A mower's blade motor sits in an aluminium cup that the owner slides up and down by 36 mm to set the cutting height. This part guides the cup in the chassis floor and keeps water out of the tub above. Heights are from the floor's underside, on the cup's axis.

- The cup is 80 mm across. Its flange, 92 mm, comes to rest on this part at 25 mm up: the lowest setting.
- A steel pin, 6 × 55 mm, stands up from this part, 46 mm to the left of the axis, and stops the cup from turning.
- The floor is 4 mm thick, with an opening cut to suit. Four 4.2 mm screws come from below on a 130 mm circle, at 45°, and a 115 × 2 mm O-ring seals the joint.
- A clamp ring hangs below, top face at −15 mm, on two M5 screws 52 mm behind the axis, ±11 mm.
- An 80 × 2.5 mm O-ring wipes the cup at the lower end.

The cutting unit weighs 2 kg. Make 2,400 a year.

Sliding, sealing and several bosses in one piece call for a moulding. PA6-GF30 is stiff and doesn't seize on aluminium in the wet.

The barrel reaches from the clamp ring at −15 mm to the stop at 25 mm. Between the wiper and the lead-in it guides the cup over 36 mm. The bore is narrowest at the floor, 80.24 mm, and opens toward both ends as draft. That puts the mould's parting at the flange.

The flange is 142 mm across and 3.5 mm thick, and lies under the floor. Its groove is 1.55 mm deep, so the 2 mm O-ring is squeezed by 0.45 mm. The groove runs inside the screw circle, which keeps the screw holes out of the sealed space.

A 12 mm boss beside the barrel holds the pin in a hole 12 mm deep. The hole narrows from 6.25 to 6.04 mm as draft, so the pin slips in and is glued. Two bosses under the flange take heat-set M5 inserts for the clamp ring. A rebate, 3 mm high, holds the wiper, and a lead-in at the top helps the cup in.

The model, in CadQuery:

```python
"""Guide. The origin lies on the cup's axis at the ground, 105 mm below the floor's underside; x points forward, y to the left, z up."""

import math
import cadquery as cq

CUT_LOW = 20
CUT_HIGH = 56
COVE, ROOT = 2, 1  # radii of inside corners: between walls, and at the foot of ribs and small bosses
FRONT_FLOOR = 105
CARRIER_D = 80
CARRIER_L = 88
CARRIER_UP = 22
GUIDE_D, GUIDE_FLANGE_D, GUIDE_FLANGE_T, GUIDE_PCD, GUIDE_PIN_R, GUIDE_PIN_D = 88, 142, 3.5, 130, 46, 6
FLOOR_SEAL, FLOOR_GROOVE = (115, 2), (2.7, 1.55)  # an O-ring in the guide's flange, inside the screws
GUIDE_TOP = CUT_LOW + CARRIER_UP + CARRIER_L
CLAMP_Z = CUT_HIGH + CARRIER_UP
CLAMP_T = 12
CLAMP_FIXINGS = [(-52, -11), (-52, 11)]
INSERT_HOLE = {4: 5.6, 5: 6.4, 6: 8}
INSERT_L = {4: 8.1, 5: 9.5, 6: 12.7}


def lean(length, degrees):
    return abs(length) * math.tan(math.radians(degrees))


def peg(d, z0, z1, at=(0, 0), draft=0.5):
    """A boss or core pin, d across at z0, that narrows toward z1."""
    plane = cq.Plane(origin=(*at, z0), xDir=(1, 0, 0), normal=(0, 0, z1 - z0))
    return cq.Solid.makeCone(d / 2, d / 2 - lean(z1 - z0, draft), abs(z1 - z0)).moved(plane.location)


GUIDE_FOOT, GUIDE_FACE = CLAMP_Z + CLAMP_T, FRONT_FLOOR
GUIDE_SEAT = GUIDE_FACE - GUIDE_FLANGE_T

bore, r, flange, pin = CARRIER_D / 2 + 0.12, GUIDE_D / 2, GUIDE_FLANGE_D / 2, (0, GUIDE_PIN_R)
seal, (width, depth) = sum(FLOOR_SEAL), FLOOR_GROOVE

profile = (
    cq.Sketch()
    .polygon([(0, GUIDE_FOOT), (r, GUIDE_FOOT), (r + 0.2, GUIDE_SEAT), (flange - 0.04, GUIDE_SEAT), (flange, GUIDE_FACE),
              (r, GUIDE_FACE), (r - 0.3, GUIDE_TOP), (0, GUIDE_TOP), (0, GUIDE_FOOT)])
    .vertices(cq.selectors.BoxSelector((r - 1, GUIDE_SEAT - 0.5, -1), (r + 1, GUIDE_FACE + 0.5, 1)))
    .fillet(COVE)
)
guide = cq.Workplane("XZ").placeSketch(profile).revolve(360, (0, 0, 0), (0, 1, 0))

# the bosses for the pin and the clamp's screws, with a radius at their roots
guide = guide.union(peg(12, GUIDE_FACE - 1, GUIDE_TOP, pin, 1))
for at in CLAMP_FIXINGS:
    guide = guide.union(peg(13.5, GUIDE_SEAT + 1, GUIDE_FOOT, at, 1))
pin_foot = cq.selectors.BoxSelector((-7, r - 4, GUIDE_FACE - 1), (7, GUIDE_PIN_R + 7, GUIDE_FACE + 3))
pin_sides = cq.selectors.BoxSelector((-7, r - 4, GUIDE_FACE + 3), (7, r + 1, GUIDE_TOP - 1))
clamp_feet = cq.selectors.BoxSelector((-60, -20, GUIDE_SEAT - 0.5), (-44, 20, GUIDE_SEAT + 0.5), boundingbox=True)
guide = guide.edges(pin_foot + pin_sides + clamp_feet).fillet(ROOT)

# the bore, with a lead-in above and the wiper's rebate below
guide = guide.cut(
    cq.Workplane("XZ")
    .polyline([(0, GUIDE_FOOT), (bore + 2.05, GUIDE_FOOT), (bore + 2.05, GUIDE_FOOT + 3), (bore + 0.11, GUIDE_FOOT + 3),
               (bore, GUIDE_FACE), (bore + 0.24, GUIDE_TOP - 0.6), (bore + 0.8, GUIDE_TOP), (0, GUIDE_TOP)])
    .close()
    .revolve(360, (0, 0, 0), (0, 1, 0))
)

# screw holes in the flange, and holes for the clamp's inserts
guide = guide.cut(
    cq.Workplane("XY", origin=(0, 0, GUIDE_SEAT))
    .polarArray(GUIDE_PCD / 2, 45, 360, 4)
    .circle(4.6 / 2)
    .extrude(GUIDE_FLANGE_T)
)
for at in CLAMP_FIXINGS:
    guide = guide.cut(peg(INSERT_HOLE[5], GUIDE_FOOT, GUIDE_FOOT + INSERT_L[5] + 1, at))

# the O-ring's groove
inner, outer = (seal - width) / 2, (seal + width) / 2
guide = guide.cut(
    cq.Workplane("XZ")
    .polyline([(inner, GUIDE_FACE), (inner + lean(depth, 2), GUIDE_FACE - depth),
               (outer - lean(depth, 2), GUIDE_FACE - depth), (outer, GUIDE_FACE)])
    .close()
    .revolve(360, (0, 0, 0), (0, 1, 0))
)

# the pin's hole
guide = guide.cut(peg(GUIDE_PIN_D + 0.25, GUIDE_TOP, GUIDE_TOP - 12, pin))
guide = guide.cut(peg(3.4, GUIDE_TOP - 12, GUIDE_FACE, pin))

result = guide
```
